Two ball bearings, 35 × 55 × 10 mm each, carry a camera head on a standing spindle, and this part holds their outer rings to the head and turns with it. Measured down from the face in the head's floor that the upper bearing meets, a 72 mm recess for the part is 2 mm deep, four M4 threads lie on a 64 mm circle, and a shaft seal with a 72 mm bore runs on the part from 4 to 11 mm. The spindle below the bearings is 41 mm thick, the fixed neck around has an 80 mm bore and a floor at 31 mm, a push of 170 N may act on the head 72 mm above the face, and outdoor use and 200 pieces a year are planned.

The part is a cup, turned from 6061 so that the seal's running surface and the bearing seat come from one set-up. A rubber lip wears bare aluminium, so its track still needs hard anodising.

With 10 mm between the bearings' centres, the push puts 170 × 0.087 / 0.010 = 1.5 kN on the upper one. Their rings must not shift. The cup therefore ends 0.3 mm short of the head's face, and its four screws squeeze both outer rings between that face and a 4 mm lip at the bottom. Left open, this 0.3 mm gap would let rain that creeps up the recess into the screw holes and the bearings, behind the shaft seal. A 1 mm bead of neutral-curing silicone flange sealant on the cup's rim, outside the screws, closes it. The screws are tightened while the bead is wet, so that it takes none of their squeeze.

The lip's 49 mm bore clears the spindle by 4 mm. The outside fits the 72 mm recess, which centres the cup, and its lower edge is tapered to lead it into the seal.

The M4 holes run the full 23.7 mm length. With 4 mm heads below, 3 mm remain to the neck's floor.

The model, in OpenSCAD:

```openscad
// Pan hub. z runs up from the ground, and the head's face that the upper bearing meets lies at z = 754.

$fn = 192;

PAN_BEARING = [35, 55, 10];
PAN_HUB_D = 72;
PAN_HUB_Z = 730;
PAN_HUB_TOP = 754;
PAN_HUB_PCD = 64;
PAN_HUB_GAP = 0.3;  // the hub ends short of the head's floor, so that its screws clamp the outer rings; silicone flange sealant fills the gap outside the screws
PAN_HUB_END = PAN_HUB_TOP - PAN_HUB_GAP;
CLEAR_4 = 4.5;
eps = 0.01;

PAN_BEARING_Z = PAN_HUB_TOP - 2 * PAN_BEARING[2];

outside = PAN_HUB_D / 2 - 0.02;
seat = PAN_BEARING[1] / 2;

// Radius and height, to be turned about z.
module half_section() {
    polygon([
        [24.5, PAN_HUB_Z],
        [outside - 0.4, PAN_HUB_Z],
        [outside, PAN_HUB_Z + 1.2],
        [outside, PAN_HUB_END - 0.4],
        [outside - 0.4, PAN_HUB_END],
        [seat + 0.5, PAN_HUB_END],
        [seat, PAN_HUB_END - 0.5],
        [seat, PAN_BEARING_Z],
        [24.5, PAN_BEARING_Z]
    ]);
}

module circle_of(d, count = 4, start = 45) {
    for (k = [0 : count - 1])
        rotate([0, 0, start + 360 * k / count])
            translate([d / 2, 0, 0])
                children();
}

module hub() {
    difference() {
        rotate_extrude() half_section();

        translate([0, 0, PAN_HUB_Z - eps])
            circle_of(PAN_HUB_PCD)
                cylinder(d = CLEAR_4, h = PAN_HUB_END - PAN_HUB_Z + 2 * eps);
    }
}

hub();
```
